We need the diagonal that stiffens each side of a vehicle frame round its battery bay. Measure from the bay's mid-length and from the top face of the lower sill.

- Foot: on the sill's top face, centred 35 mm from mid-length.
- Head: on the underside of the main rail, 368.5 mm up, centred 360 mm from mid-length.
- Sill and rail are both 50 mm wide and lie in one vertical plane.
- An upright post, 50 mm wide, joins them in the same plane, centred 420 mm from mid-length.
- The battery's case stands 50 mm inboard of that plane and must pass upward freely.

On a bump the bay's side carries about 5 kN of vertical shear, in either direction. The place is under the vehicle, wet and salted in winter. Four per vehicle, 200 a year.

The run is 325 mm and the rise 368.5 mm, so the brace leans 41.4° from upright and measures 491 mm along its middle. Shear of 5 kN becomes 5 / cos 41.4° = 6.7 kN along it, as push or pull.

I take S355 box section, 40 x 40 x 3. Its 421 mm² sees only 16 MPa, so strength doesn't set the size; the joint does. On members 50 mm wide a 40 mm section leaves 5 mm on each side for a weld all round. It also stays 30 mm clear of the battery.

Those 5 mm are no flat ledge but the members' rounded corners. Under the brace's sides the sill's 10 mm radius has fallen away by 1.3 mm, the rail's 6 mm radius by 0.1 mm. So at the foot the side runs must fill that gap first, as they also seal the end. The two runs across the flat, 28 mm each with a 3 mm throat, would carry the 6.7 kN alone at 40 MPa. The head ends 8 mm short of the post; the gap widens downward, which lets the torch in.

Sill and rail are parallel, so both ends get the same mitre. The saw is set once, the bar is fed through without turning, and the piece fits either way up and on all four corners. It has no holes, and the welds close both ends against water.

The part in CadQuery (millimetres):

```python
"""Bay brace, about its own middle: x runs up along it from foot to head, y away from the bay's mid-length and downward."""

import math
import cadquery as cq

BODY_TOP = 700
THIN = 1.5
RAIL, BEAM, BRACE = (50, 100, 3), (50, 50, 5), (40, 40, 3)
TUBE = BEAM[0]
FRAME_TOP, FRAME_BOTTOM = BODY_TOP - THIN, 180
RAIL_BOTTOM = FRAME_TOP - RAIL[1]
BAY_FLOOR, BRACE_FOOT, BRACE_HEAD = FRAME_BOTTOM + TUBE, 35, 360


def box_tube(section, length):
    w, h, wall = section
    bore = cq.Workplane("XY").box(length, w - 2 * wall, h - 2 * wall).edges("|X").fillet(wall)
    return cq.Workplane("XY").box(length, w, h).edges("|X").fillet(2 * wall).cut(bore)


BRACE_LEAN = math.atan2(BRACE_HEAD - BRACE_FOOT, RAIL_BOTTOM - BAY_FLOOR)

half, mitre = (RAIL_BOTTOM - BAY_FLOOR) / math.cos(BRACE_LEAN) / 2, BRACE[0] * math.tan(BRACE_LEAN)
mitred = (
    cq.Workplane("XY")
    .polyline([(-half - mitre, -BRACE[0]), (half - mitre, -BRACE[0]), (half + mitre, BRACE[0]), (mitre - half, BRACE[0])])
    .close()
    .extrude(BRACE[1], both=True)
)
brace = box_tube(BRACE, 3 * half).intersect(mitred)

result = brace
```
